Please design the motor gear for the small drives of a cleaning robot, four to a robot and 400,000 a year.

It sits on a 2 mm steel motor shaft, 8 mm long, with a straight knurl of 2.18 mm from 3.5 to 6.5 mm above the motor's face. It drives an acetal wheel at a centre distance of 12 mm, with a 3:1 reduction. That wheel has 36 teeth of module 0.5, a pressure angle of 20° and a profile shift of -0.3; its face runs from 3.8 to 6.4 mm above the motor.

Motor and gear go in together through a round hole that narrows from 8.6 mm at the motor's face to 7.7 mm at 8.4 above it, where it ends. The motor turns at up to 8,000 rpm and stalls at 0.004 N m. The gearbox is greased and closed.

A 3:1 step from 36 teeth leaves 12. So few teeth would be undercut at 20°, unless they are shifted by 0.298 module or more. A shift of +0.3 does that, and it also balances the wheel's -0.3, so the centre distance stays 12 mm.

The tips measure 7.3 mm across and pass the narrowest part of the hole. The gear is 3.4 mm long against the wheel's 2.6, which leaves room for end play and for the depth to which it is pressed.

At stall a tooth carries 0.004 N m / 3 mm = 1.3 N, which moulded PA6 bears easily, and it runs quietly on acetal. The bore is 1.97 mm, so the shaft grips and the knurl bites. About 1.5 mm of material remains between bore and tooth root. A tapered mouth starts the gear straight on the shaft.

The model, in CadQuery:

```python
"""Pinion. z = 0 is its end toward the motor, 3.3 above the motor's face."""

import math
import cadquery as cq

GRIP = 0.03  # press fits on steel, on the diameter; a knurl bites 0.2 more
LEAD_IN = 0.4
MOTOR_SHAFT_D = 2
MODULE = 0.5
PINION_TEETH = 12
SHIFT = 0.3
BACKLASH = 0.1
GEAR_W = 2.6


def polar(r, angle):
    return r * math.cos(math.radians(angle)), r * math.sin(math.radians(angle))


def teeth(count, shift):
    """A spur gear of 20 degrees pressure angle, with a tooth on +x."""
    pressure, pitch_r = math.radians(20), MODULE * count / 2
    base, tip, root = pitch_r * math.cos(pressure), pitch_r + MODULE * (1 + shift), pitch_r - MODULE * (1.35 - shift)
    thickness = MODULE * (math.pi / 2 + 2 * shift * math.tan(pressure)) - BACKLASH / 2

    def half_angle(r):
        roll = math.acos(min(base / r, 1))
        return math.degrees(thickness / 2 / pitch_r + math.tan(pressure) - pressure - math.tan(roll) + roll)

    radii, step = (root, (max(root, base) + tip) / 2, tip), 360 / count
    plan = cq.Workplane("XY")
    for k in range(count):
        rising, falling = ([polar(r, k * step + way * half_angle(r)) for r in radii] for way in (-1, 1))
        plan = plan.lineTo(*rising[0]) if k else plan.moveTo(*rising[0])
        plan = (
            plan.threePointArc(rising[1], rising[2])
            .lineTo(*falling[2])
            .threePointArc(falling[1], falling[0])
        )
    return plan.close()


PINION_L = GEAR_W + 0.8

# Chamfer at the mouth of the shaft's hole
lead_in_r = (MOTOR_SHAFT_D - 0.2) / 2
lead_in = (
    cq.Workplane("XZ")
    .polyline([(0, 0), (lead_in_r + LEAD_IN, 0), (lead_in_r - 0.1, LEAD_IN + 0.1), (0, LEAD_IN + 0.1)])
    .close()
    .revolve(360, (0, 0), (0, 1))
)

pinion = (
    teeth(PINION_TEETH, SHIFT)
    .extrude(PINION_L)
    .cut(cq.Workplane("XY").circle((MOTOR_SHAFT_D - GRIP) / 2).extrude(PINION_L))
    .cut(lead_in)
)

result = pinion
```
